This is the lower half of a generator housing that turns at up to 900 rpm round a fixed shaft, in rain and frost, on 3,000 wind turbines a year. Measured down from the air gap's middle, it holds a 148 mm magnet disc at 14.27 by six M4 screws on a 67 mm circle, a 55 × 13 mm bearing from 14.37 and a 48 × 4 mm shaft seal ending at 36, and three blade arms bolt to its face at 37.5, each by two M6 screws with 8 × 9 mm hollow dowels on an 84 mm circle, pulling with 2.7 kN and 97 N m. The upper half has a socket 183 mm wide and 5 mm deep above the middle, takes six M4 screws from below and three 5 mm pins on a 170 mm circle, and is drawn down by 680 N of magnet pull; 360 N m crosses that joint, and a 156 mm stator stands still inside.

A380 is die cast because bosses, ribs and pockets then come with the shape. Bearing seat, seal bore, disc seat and spigot are turned in one chucking, so they run true to each other.

The worst arm dowel takes 1.35 kN of pull plus 97 / 0.042 = 2.3 kN, 3.7 kN in all. Its seat is 6 mm deep, which makes 76 MPa on the aluminium. Each M6 thread stands in its own boss, and six ribs, 4 mm thick, run from the bosses out under the drum. Pockets between the bosses keep the metal from getting thick round the bearing.

The 182.94 mm spigot rises 5 mm into the upper half and carries an O-ring groove. Three pins at 85 mm radius take 1.4 kN each. Three threaded holes between the screws are for jack screws, which part the halves against the magnets.

The model, in CadQuery:

```python
"""Lower housing. The model stands upside down: z = 0 is the middle of the air gap, and +Z points down on the turbine."""

import math
import cadquery as cq

M4, M6 = 4, 6
THREADS = {M4: (0.7, 3.3, 4.5), M6: (1, 5, 6.6)}
EDGE = 0.5  # chamfer on turned edges
DRUM_D, DRUM_H = 190, 17.5
BOSS_D, BOSS_H = 101, 37.5
DRAFT, CORE_DRAFT, CAST_R = 1.5, 3, 1.5
RIB_T, RIB_END, RIB_H, RIB_ROOT_R = 4, 84, 13, 1  # under the lower half
HUB_CIRCLE, HUB_SCREWS, HUB_TAP = 84, 6, 18.3  # M6 in the boss's face, two for each arm
DOWEL_D = 8
DOWEL_DEPTH = 6
DOWEL_SEAT_D = DOWEL_D - 0.02
DOWEL_GAP = 0.5
SEAM = 0.1  # each half stops this short of the middle
RIM_BORE, FLOOR_Z = 176.6, 13.7
SPIGOT_D, SPIGOT_H, SPIGOT_PLAY = 183, 5, 0.06
ORING_Z = 2
ORING_GROOVE_D, ORING_GROOVE_W = 180.6, 2
RIM_CIRCLE, RIM_SCREWS, RIM_START = 170, 6, 30  # M4 from below
RIM_BOSS_D = 10
RIM_SINK_D = 8
RIM_SINK = 5.2
JACKS, JACK_START, JACK_TAP = 3, 15, 9  # M4 for jack screws, which part the halves against the magnets' pull of 680 N; plugged in service
PIN_START = JACK_START + 60
PIN_D = 5
PIN_DEPTH = 8
PIN_SEAT_D = PIN_D - 0.02
PIN_BOSS_CORE = (6, 11)  # behind each pin: across, deep
SEAT_WALL, CORE_OUT, CORE_TOP, CORE_CORNER = 3.2, 47, 34.5, 3  # pockets between the screw bosses
HUB_BOSS_W, HUB_BOSS_KNEE, WEB_T, DISC_BOSS_D = 12, 38.5, 2, 9  # with the draft, 2.8 of wall or more stand round each dowel
HUB_BOSS_CORE = (HUB_CIRCLE, 7.4, 5.5)  # before each M6 thread: circle, across, deep; reamed out where a dowel sits
DISC_BOSS_CORE = (66, 7.3, 9.5)  # behind each of the disc's threads: circle, across, deep
LOWER_WEB_CORE = (58, 5.5, 9)  # where the webs meet the seat: circle, across, deep
STATOR_T, AIR_GAP = 9.3, 1.2
MAGNET_T = 5
DISC_D = 148
DISC_T = 3.42
DISC_PLAY = 0.4
DISC_CIRCLE, DISC_SCREWS, DISC_START, DISC_TAP = 67, 6, 30, 10
DISC_Z = STATOR_T / 2 + AIR_GAP + MAGNET_T
DISC_SEAT = DISC_Z + DISC_T
STATOR_D = 156
LOWER_BEARING = (30, 55, 13, 38)  # 6006-2RZ/C4, locates the rotor
BEARING_Z = DISC_SEAT + 0.1  # the magnet discs keep the outer rings in
SEAT_TIGHT = 0.02
SEAL_OD = 48


def lean(height, angle):
    return height * math.tan(math.radians(angle))


def level(z):
    return cq.Workplane("XY", origin=(0, 0, z))


def ring_of(tool, circle, count, start=0.0, z=0.0):
    """Copies of a tool round the axis, at height z."""
    shape = tool.val()
    return level(z).polarArray(circle / 2, start, 360, count).eachpoint(lambda place: shape.moved(place), True)


def turned(profile):
    """A body of revolution about Z from its corners: (r, z), or (r, z, radius) where it is rounded."""
    half = cq.Sketch().polygon([corner[:2] for corner in (*profile, profile[0])])
    for r, z, radius in (corner for corner in profile if len(corner) == 3):
        half = half.vertices(cq.selectors.NearestToPointSelector((r, z, 0))).fillet(radius).reset()
    return cq.Workplane("XZ").placeSketch(half).revolve(360, (0, 0, 0), (0, 1, 0))


def tapped_hole(d, depth):
    """A blind thread from z = 0 downward, with its tap drill and the drill's point."""
    pitch, drill, _ = THREADS[d]
    floor = depth + 1.5 * pitch
    return turned([(0, 0), (d / 2, 0), (d / 2, -depth), (drill / 2, -depth), (drill / 2, -floor), (0, -floor - 0.3 * drill)])


def drafted_core(outline, start, top):
    """A core that narrows upward; outline(inset) draws its section, moved inward by the inset."""
    height = top - start
    upper = outline(lean(height, CORE_DRAFT)).moved(cq.Location((0, 0, height)))
    return level(start).placeSketch(outline(0), upper).loft(ruled=True).faces(">Z").edges().fillet(CAST_R)


def drum_core():
    """The room for the stator, between the bosses of the rim screws, and those of jack screws and pins."""

    def room(inset):
        # Drawn with a rim screw on the X axis.
        sketch = cq.Sketch().circle(RIM_BORE / 2 - inset)
        for count, start in ((RIM_SCREWS, 0), (2 * JACKS, JACK_START - RIM_START)):
            sketch = sketch.parray(RIM_CIRCLE / 2, start, 360, count).circle(RIM_BOSS_D / 2 + inset, mode="s").reset()
        return sketch.vertices().fillet(CORE_CORNER - inset).reset()

    return drafted_core(room, -SPIGOT_H - 1, FLOOR_Z).rotate((0, 0, 0), (0, 0, 1), RIM_START)


def boss_core(bearing):
    """A pocket round the bearing, on the -X side: between two bosses for M6, and past one for M4."""
    inner = bearing[1] / 2 + SEAT_WALL
    web_end = (HUB_CIRCLE - HUB_BOSS_W) / 2
    turn = math.atan2((HUB_BOSS_W - WEB_T) / 2, HUB_BOSS_KNEE - web_end)
    axis = math.pi - math.pi / HUB_SCREWS  # of the M6 boss beside the pocket

    def pocket(inset):
        shift = inset * math.tan(turn / 2)
        web, boss = WEB_T / 2 + inset, HUB_BOSS_W / 2 + inset
        flank = [(inner - 1, web), (web_end - shift, web), (HUB_BOSS_KNEE - shift, boss), (CORE_OUT + 10, boss)]
        flank = [(x * math.cos(axis) - y * math.sin(axis), x * math.sin(axis) + y * math.cos(axis)) for x, y in flank]
        x, y = flank[2]
        knees = cq.selectors.NearestToPointSelector((x, y, 0)) + cq.selectors.NearestToPointSelector((x, -y, 0))
        return (
            cq.Sketch()
            .polygon([*flank, *((x, -y) for x, y in reversed(flank)), flank[0]])
            .circle(CORE_OUT - inset, mode="i")
            .circle(inner + inset, mode="s")
            .push([(-DISC_CIRCLE / 2, 0)])
            .circle(DISC_BOSS_D / 2 + inset, mode="s")
            .reset()
            .vertices(-knees)
            .fillet(CORE_CORNER - inset)
            .reset()
            .vertices(knees)
            .fillet(CORE_CORNER + inset)
            .reset()
        )

    return drafted_core(pocket, FLOOR_Z - 1, CORE_TOP)


def housing_rib():
    length = DRUM_D / 2 - CORE_OUT
    run = RIB_END - BOSS_D / 2
    below = (
        cq.Workplane("XZ")
        .polyline([
            (RIB_END + run, DRUM_H - RIB_H),
            (RIB_END - 2 * run, DRUM_H + 2 * RIB_H),
            (RIB_END - 2 * run, DRUM_H - RIB_H),
        ])
        .close()
        .extrude(RIB_T, both=True)
    )
    return (
        level(FLOOR_Z + 1)
        .center(CORE_OUT + length / 2, 0)
        .rect(length, RIB_T)
        .extrude(BOSS_H - DRUM_H, taper=DRAFT)
        .intersect(below)
    )


def core_pin(d, depth, draft=CORE_DRAFT):
    """A drafted blind hole from z = 0 downward."""
    return turned([(0, 1), (d / 2 + lean(1, draft), 1), (d / 2 - lean(depth, draft), -depth, d / 5), (0, -depth)])


def housing_skin():
    """The cast outside, from the joint to the boss's face."""
    drum = [(DRUM_D / 2 - lean(SEAM, DRAFT), SEAM), (DRUM_D / 2 - lean(DRUM_H, DRAFT), DRUM_H, CAST_R)]
    boss = [(BOSS_D / 2 + lean(BOSS_H - DRUM_H, DRAFT), DRUM_H, CAST_R), (BOSS_D / 2, BOSS_H)]
    return drum + boss


def is_rib_root(edge):
    """Where a rib meets the turned body: on the drum's flat top, or along a curve that is no circle."""
    if edge.geomType() == "LINE":
        return abs(edge.Center().z - DRUM_H) < 1e-4
    return edge.geomType() != "CIRCLE"


def housing_half(profile):
    """The solid round body with its ribs, less the cores."""
    half = turned(profile).union(ring_of(housing_rib(), 0, HUB_SCREWS))
    half = half.edges().filter(is_rib_root).fillet(RIB_ROOT_R)
    half = half.cut(ring_of(core_pin(*PIN_BOSS_CORE), RIM_CIRCLE, JACKS, PIN_START, DRUM_H))
    half = half.cut(drum_core())
    half = half.cut(ring_of(boss_core(LOWER_BEARING), 0, HUB_SCREWS, DISC_START))
    # Bosses and webs are cored out from the face.
    for (circle, d, depth), start in ((DISC_BOSS_CORE, DISC_START), (HUB_BOSS_CORE, 0), (LOWER_WEB_CORE, 0)):
        half = half.cut(ring_of(core_pin(d, depth), circle, HUB_SCREWS, start, BOSS_H))
    return half


def disc_seat():
    """Corners of the magnet disc's register, from the open side."""
    register = (DISC_D + DISC_PLAY) / 2
    return [(register, DISC_Z), (register, DISC_SEAT)]


def bearing_seat(bearing):
    """Corners of a seat from its lead-in to its shoulder."""
    r, top = (bearing[1] - SEAT_TIGHT) / 2, BEARING_Z + bearing[2]
    return [(r + 0.4, DISC_SEAT), (r, DISC_SEAT + 1), (r, top)]


def lower_bore():
    r, top = SEAL_OD / 2, BEARING_Z + LOWER_BEARING[2]
    return [*bearing_seat(LOWER_BEARING), (r, top), (r, BOSS_H - 1), (r + 0.4, BOSS_H)]


def rim_spigot():
    """On the lower half, from the face on which the halves meet to the seam."""
    r = (SPIGOT_D - SPIGOT_PLAY) / 2
    return [(STATOR_D / 2, -SPIGOT_H), (r - EDGE, -SPIGOT_H), (r, EDGE - SPIGOT_H), (r, SEAM)]


housing = housing_half([*reversed(rim_spigot() + housing_skin()), *disc_seat(), *lower_bore()])
housing = housing.faces(">Z").edges(cq.selectors.RadiusNthSelector(-1)).chamfer(EDGE)

# For the arms outside, and for the magnet disc inside.
outer = tapped_hole(M6, HUB_TAP)
inner = tapped_hole(M4, DISC_TAP).rotate((0, 0, 0), (1, 0, 0), 180)
housing = housing.cut(ring_of(outer, HUB_CIRCLE, HUB_SCREWS, z=BOSS_H))
housing = housing.cut(ring_of(inner, DISC_CIRCLE, DISC_SCREWS, DISC_START, DISC_SEAT))

housing = (
    housing.copyWorkplane(level(BOSS_H))
    .polarArray(HUB_CIRCLE / 2, 0, 360, HUB_SCREWS)
    .hole(DOWEL_SEAT_D, DOWEL_DEPTH)
)
housing = (
    housing.copyWorkplane(level(-SPIGOT_H))
    .polarArray(RIM_CIRCLE / 2, PIN_START, 360, JACKS)
    .circle(PIN_SEAT_D / 2)
    .cutBlind(PIN_DEPTH + DOWEL_GAP)
)
housing = housing.cut(
    level(-ORING_Z - ORING_GROOVE_W / 2).circle(DRUM_D / 2).circle(ORING_GROOVE_D / 2).extrude(ORING_GROOVE_W)
)
housing = (
    housing.copyWorkplane(level(DRUM_H))
    .polarArray(RIM_CIRCLE / 2, RIM_START, 360, RIM_SCREWS)
    .cboreHole(THREADS[M4][2], RIM_SINK_D, RIM_SINK)
)
housing = (
    housing.copyWorkplane(level(DRUM_H))
    .polarArray(RIM_CIRCLE / 2, JACK_START, 360, JACKS)
    .cboreHole(M4, RIM_SINK_D, RIM_SINK)
)
housing = (
    housing.copyWorkplane(level(DRUM_H - RIM_SINK - JACK_TAP))
    .polarArray(RIM_CIRCLE / 2, JACK_START, 360, JACKS)
    .circle(THREADS[M4][2] / 2)
    .cutBlind(-DRUM_H)
)

result = housing
```
